The robot's battery slides in from the rear like a drawer. Design the guide along its edge; one shape must serve left and right, 200 a year.

Datum: the top of the floor, the robot's centre line, and the inside of the rear wall. The battery is 228 mm wide, 52 mm high and about 5 kg, in an aluminium case. Its underside must run 14 mm above the floor, which centres it in the opening in the wall: 232 mm wide, from 10.5 to 69.5 mm above the floor. The 3 mm floor has three 4.6 mm holes on a line 111 mm from the centre, at 28, 130 and 232 mm from the wall, and is screwed from below. A contactor stands 274 mm from the wall.

Kerbs jolt the battery with 10 g up or down, which is 245 N for each side. It is dry inside. The battery is drawn daily, by hand, and must not jam.

A battery that is jolted both ways needs support below and a stop above, so the rail is a channel. Sintered PA12 slides well on the aluminium case and needs no tool for 200 a year.

The sill is 14 mm high, which sets the battery's level and gives depth for the screws: 4.2 mm tapping screws bite 10 mm into pilot holes of 3.4 mm. The channel leaves 0.7 mm beside the battery and 0.7 mm above it, so it slides freely once it is in.

Square ends would catch the battery as it is pushed in: the sill stands 3.5 mm above the opening's lower edge, the lip 2.8 mm below its upper edge, and the wall 1.3 mm inside its side. So both ends have lead-ins 8 mm long: 4 mm deep on the sill, 3.5 mm on the lip and 2 mm on the wall. They begin at least 0.5 mm outside the opening, which allows for 0.2 mm of play in the screw holes and 0.3 mm of error in sintering.

The top lip is 5 mm thick, of which the lead-ins leave 1.5 mm at its ends, and reaches 11.7 mm inward from the wall. The upright wall is 4.3 mm, with two windows of 92 × 34 mm that lighten it. Beside them and the lead-ins 44 mm of its length remain at full thickness, and there 245 N bends it most: 245 × 8.4 / 136 mm³ = 15 MPa, well inside what PA12 bears.

The rail is 244 mm long and symmetrical end to end, so it is turned round for the other side.

CAD program (build123d, mm):

```python
"""Battery rail. Either side's rail; x = 0 is the line of its screws, y = 0 its middle hole, 130 from the rear wall, and z = 0 the top of the floor.
The constants count heights from the ground, and lengths from the robot's middle axle toward the rear."""

from build123d import *

X, Y, Z = Vector(1, 0, 0), Vector(0, 1, 0), Vector(0, 0, 1)
PILOT = {2.9: 2.3, 4.2: 3.4}
PAN_T = 3
PAN_Z = 122
FLOOR_Z = PAN_Z + PAN_T
BATTERY_W = 228
BATTERY_Z = 139
BATTERY_H = 52
RAIL_Y = (150, 394)
RAIL_X = 111
RAIL_BOLTS = (170, 272, 374)
RAIL_PLAY = 0.7
LIP_T = 5
LEAD_L, SILL_LEAD, LIP_LEAD, WALL_LEAD = 8, 4, 3.5, 2  # length, and depths that clear the opening in the rear wall


def shape(points):
    """A sketch through (x, y) corners; a third number rounds that corner."""
    with BuildSketch() as sketch:
        with BuildLine():
            Polyline(*[p[:2] for p in points], close=True)
        make_face()
        for x, y, radius in (p for p in points if len(p) > 2):
            fillet(sketch.vertices().sort_by_distance((x, y, 0))[0], radius)
    return sketch.sketch


def prism(sketch, axis, start, end, mode=Mode.ADD):
    """Extrudes a sketch along x (drawn in y, z), y (drawn in x, z) or z."""
    plane = {"x": Plane.YZ.offset(start), "y": Plane.XZ.offset(-start), "z": Plane.XY.offset(start)}[axis]
    return extrude(plane * sketch, end - start, dir={"x": X, "y": Y, "z": Z}[axis], mode=mode)


def rounded(x, y, width, height, radius):
    with BuildSketch() as sketch:
        with Locations((x, y)):
            RectangleRounded(width, height, radius)
    return sketch.sketch


def posts(points, d, length, way=Z, mode=Mode.ADD):
    with Locations(*[Plane(Vector(*p), z_dir=way).location for p in points]):
        Cylinder(d / 2, length, align=(Align.CENTER, Align.CENTER, Align.MIN), mode=mode)


def holes(points, d, depth, way=Z):
    posts(points, d, depth, way, Mode.SUBTRACT)


edge, half = BATTERY_W / 2 + RAIL_PLAY - RAIL_X, (RAIL_Y[1] - RAIL_Y[0]) / 2
low, high = BATTERY_Z - FLOOR_Z, BATTERY_Z + BATTERY_H + RAIL_PLAY - FLOOR_Z

def mouth(end):
    """The room that the lead-ins open at one end of the channel; end is 1 or -1."""
    inner, outer = end * (half - LEAD_L), end * half
    with BuildPart() as flare:
        prism(shape([(inner, low), (outer, low - SILL_LEAD), (outer, high + LIP_LEAD), (inner, high)]), "x", -9, 8)
        prism(shape([(-9, inner), (edge, inner), (edge + WALL_LEAD, outer), (-9, outer)]), "z", 0, high + LIP_T, Mode.INTERSECT)
    return flare.part


with BuildPart() as rail:
    prism(shape([(-8, 0), (8, 0), (8, high + LIP_T), (-8, high + LIP_T), (-8, high), (edge, high), (edge, low), (-8, low)]), "y", -half, half)
    for end in (-1, 1):
        add(mouth(end), mode=Mode.SUBTRACT)
    for y in (-half / 2, half / 2):
        prism(rounded(y, (low + high) / 2, half - 30, BATTERY_H - 18, 8), "x", 0, 9, Mode.SUBTRACT)
    holes([(0, y - sum(RAIL_Y) / 2, 0) for y in RAIL_BOLTS], PILOT[4.2], 12)

result = rail.part
```
